Seven cables and a 34 mm conduit rise through the hollow waist reducer of a robot, and a fixed tube must keep them out of its grease and off its turning shaft. Take the reducer's underside as zero, upward positive. The tube stands in a still bore of Ø120.1 from 0 to 110 mm, where grease must not creep down past it. From there to 226 mm a shaft with a Ø128 bore turns round it at up to 330 rpm. A lip seal for a Ø120 shaft runs on it at 282 to 294 mm, turning 160° each way, and a ring that turns with the seal sits above it from 294 mm, with a Ø126 recess up to 301 mm and a Ø108 bore from there on. Below zero, a 6 mm steel flange plate with a Ø120.4 hole carries the tube and is joined to it for good. The cables fill a Ø92 circle and twist as the robot turns. Yearly need: 150.

The seal and the still bore both ask for Ø120 outside, which leaves 4 mm all round to the turning shaft. I bore the tube to Ø108, in line with the ring above. That gives the cables 8 mm round their circle and a 6 mm wall.

It runs from −12 to 300 mm. The lower end stands 6 mm out of the flange plate, which makes room for a fillet weld on the underside, away from the face that bears on the reducer. The top stands in the ring's recess, with 3 mm all round, and stops 1 mm under its Ø108 bore.

An O-ring groove at 90 mm, inside the still bore, holds the grease. It is Ø115.2 at its floor for a 3 mm cord and leaves 3.6 mm of wall. The bore has 2 mm chamfers at both ends, in case a cable touches an edge as it twists.

S355 welds well. The piece is turned from thick tube. The still bore leaves it only 0.05 mm all round, less than a weld can pull it out of true, so above the flange plate the outside stays 1 mm over size until the plate is welded on. Then it is turned to Ø120 h11 and grooved, and the plate's upper face is skimmed square to it in the same setting. Where the lip seal runs, it is ground to Ra 0.2 to 0.8 without feed marks. Blackening comes last.

CAD program (build123d, mm):

```python
"""Cable tube."""

import math
from functools import cache
from build123d import *

DECK = (230, 270)  # heights in the robot: underside of the base's deck, and the seat sunk into its top; the reducer stands on that seat, which is z = 0 here
COVER_TOP = 560
TUBE_D = 120
TUBE_BORE = 108
TUBE_GROOVE = (TUBE_D, 90, 3)


def rounded(corners):
    """A closed outline through corners (u, v) or (u, v, radius)."""
    points, ends, edges = [Vector(*c[:2]) for c in corners], [], []
    for k, (at, corner) in enumerate(zip(points, corners)):
        back, on = (points[k - 1] - at).normalized(), (points[(k + 1) % len(points)] - at).normalized()
        radius, half = corner[2] if len(corner) > 2 else 0, math.acos(max(-1, back.dot(on))) / 2
        ends.append((at + back * (radius / math.tan(half)), at + on * (radius / math.tan(half))))
        if radius:
            edges.append(Edge.make_three_point_arc(ends[-1][0], at + (back + on).normalized() * (radius / math.sin(half) - radius), ends[-1][1]))
    edges += [Edge.make_line(a[1], b[0]) for a, b in zip(ends, ends[1:] + ends[:1])]
    face = Face(Wire.combine(edges)[0])
    return face if face.normal_at().Z > 0 else -face


def corners_of(section):
    """The (radius, z) points of a lathe section given as (diameter, z) or (diameter, z, chamfer)."""
    points, out = [Vector(c[0] / 2, c[1]) for c in section], []
    for k, (at, corner) in enumerate(zip(points, section)):
        near = (points[k - 1], points[(k + 1) % len(points)])
        out += [at + (p - at).normalized() * corner[2] for p in near] if len(corner) > 2 else [at]
    return [(p.X, p.Y) for p in out]


def turned(section):
    with BuildPart() as piece:
        with BuildSketch(Plane.XZ):
            add(rounded(corners_of(section)))
        revolve(axis=Axis.Z)
    return piece.part


def cut(*tools):
    add(list(tools), mode=Mode.SUBTRACT)


def groove_of(d, z, cord):
    """Floor diameter and both flanks of the groove for an O-ring, which is squeezed by a fifth."""
    return d - 1.6 * cord, z - 0.7 * cord, z + 0.7 * cord


def groove(d, z, cord):
    floor, z0, z1 = groove_of(d, z, cord)
    cut(turned([(floor, z0), (d + 1, z0), (d + 1, z1), (floor, z1)]))


TUBE_L = COVER_TOP + 10 - DECK[1]
CABLE_TUBE = [(TUBE_BORE, -12, 2), (TUBE_D, -12, 1), (TUBE_D, TUBE_L, 2), (TUBE_BORE, TUBE_L, 2)]


def grooved(section, seat):
    with BuildPart() as tube:
        add(turned(section))
        groove(*seat)
    return tube.part


@cache
def make_cable_tube():
    return grooved(CABLE_TUBE, TUBE_GROOVE)


result = make_cable_tube()
```
